This piece holds the driven end of a ball screw in a linear axis. The datum is on the channel's floor, on the centre line, at the face toward the slider. The motor side is negative x.

- **Screw:** axis 33 mm up, shoulder at x = -4. Two angular-contact bearings, 8 x 22 x 7 mm, sit against it and reach to -18.
- **Motor bracket:** its face is at -16. It has a 2 mm deep recess for the outer ring and M4 screws 24 mm to each side, 8 mm above and below the screw's axis.
- **Channel:** 84 mm between walls, with an 81 mm wide seat. At x = -7.8 it has 4 mm dowels at ±12 mm, standing 6 mm up, and M4 screws from below at ±24 mm.
- **Cover:** underside 54 mm up, M3 screws at x = -7.8 and ±26 mm.
- **Buffer:** an 8.4 mm rubber plug, for an 8 mm hole, toward the slider, 30 mm to one side and 30 mm up.

Peak thrust is 530 N either way. Thirty a year.

Everything here is located from one bore, so I mill the piece from a 6061 block, 81 mm wide, 54 mm high and 15.6 mm long, and bore it to H7 for the 22 mm outer rings.

The bore is 11.6 mm deep and stops at a 4 mm shoulder with an 18 mm opening. The motor bracket's four M4 screws, at about 4 kN each, press the ring on the shoulder with 16 000 / 126 mm² = 127 MPa, and a thrust of 530 N adds at most 530 / 126 = 4.2 MPa. 6061-T6 yields at about 275 MPa, so the shoulder holds. The bearing pair is 14 mm long, so it stands 2.4 mm out of the block. That is deliberate: the motor bracket centres on the exposed ring, and a 0.4 mm gap between the two pieces makes sure that its screws clamp the bearings.

Underneath, one dowel hole locates and a slot takes the other dowel, so their spacing needn't be perfect. M4 and M3 threads take the neighbours' screws. The buffer presses into a pocket 4 mm deep.

The part in CadQuery (millimetres):

```python
"""Y bearing housing. x = 0 is the face toward the slider; z = 0 is the channel's underside, 10 mm below its floor."""

import cadquery as cq

PITCH = {3: 0.5, 4: 0.7}
DOWEL_SLIP = 4.02
LEAD_IN = 0.3
COVER_UNDER = 64
SHOULDER, PILOT, CAP_GAP, BUMPER, BUMPER_IN = 4, 2, 0.4, 8, 4
SLOT_RUN = 2  # of two dowels, one stands in a slot

# the 708 bearing
out, wide = 22, 7

half, floor, screw_z = 45, 10, 43
foot_y = (24, 12)
cap = (48, 16)
cover_y = 26
bumper = (30, 40)

inner = half - 4.5
housing_long = SHOULDER + 2 * wide - PILOT
face = CAP_GAP - housing_long  # the gap lets the motor bracket seat on the outer rings alone
middle = face / 2


def core(d, pitch):
    """The drill ahead of a tap or reamer."""
    return round(d - (pitch or 0.2) + 0.001, 1)


def run_out(pitch):
    return 2 * pitch or 1


def tapped(places, m, depth):
    """Blind tapped holes, with the core drilled deeper than the thread."""
    return places.cboreHole(core(m, PITCH[m]), m, depth, depth + run_out(PITCH[m]))


below = cq.Workplane(cq.Plane(origin=(middle, 0, floor), xDir=(0, 1, 0), normal=(0, 0, -1)))
above = cq.Workplane(cq.Plane(origin=(middle, 0, COVER_UNDER), xDir=(0, 1, 0), normal=(0, 0, 1)))
inner_face = cq.Workplane("YZ")
outer_face = cq.Workplane(cq.Plane(origin=(face, 0, screw_z), xDir=(0, 1, 0), normal=(-1, 0, 0)))

# The block, with screws and dowels below, cover screws above and a bumper toward the slider.
housing = (
    cq.Workplane("XY", origin=(middle, 0, floor))
    .box(-face, 2 * inner, COVER_UNDER - floor, centered=(True, True, False))
)
housing = tapped(housing.copyWorkplane(below).pushPoints([(-foot_y[0], 0), (foot_y[0], 0)]), 4, 10)

# Slips over two dowels: the hole locates, and the slot, which points at it, clocks.
housing = (
    housing.copyWorkplane(below)
    .pushPoints([(-foot_y[1], 0)])
    .cskHole(DOWEL_SLIP, DOWEL_SLIP + 2 * LEAD_IN, 90, 9)
    .pushPoints([(-foot_y[1], 0)])
    .hole(core(DOWEL_SLIP, 0), 9 + run_out(0))
    .pushPoints([(foot_y[1], 0)])
    .slot2D(SLOT_RUN + DOWEL_SLIP, DOWEL_SLIP)
    .cutBlind(-9)
)
housing = tapped(housing.copyWorkplane(above).pushPoints([(-cover_y, 0), (cover_y, 0)]), 3, 7)
housing = housing.copyWorkplane(inner_face).pushPoints([bumper]).hole(BUMPER, BUMPER_IN)

housing = (
    housing.copyWorkplane(outer_face)
    .pushPoints([(0, 0)])
    .hole(out - 4)
    .pushPoints([(0, 0)])
    .cskHole(out, out + 2 * LEAD_IN, 90, -face - SHOULDER)  # H7
)
housing = tapped(housing.copyWorkplane(outer_face).rarray(*cap, 2, 2), 4, 9)

result = housing
```
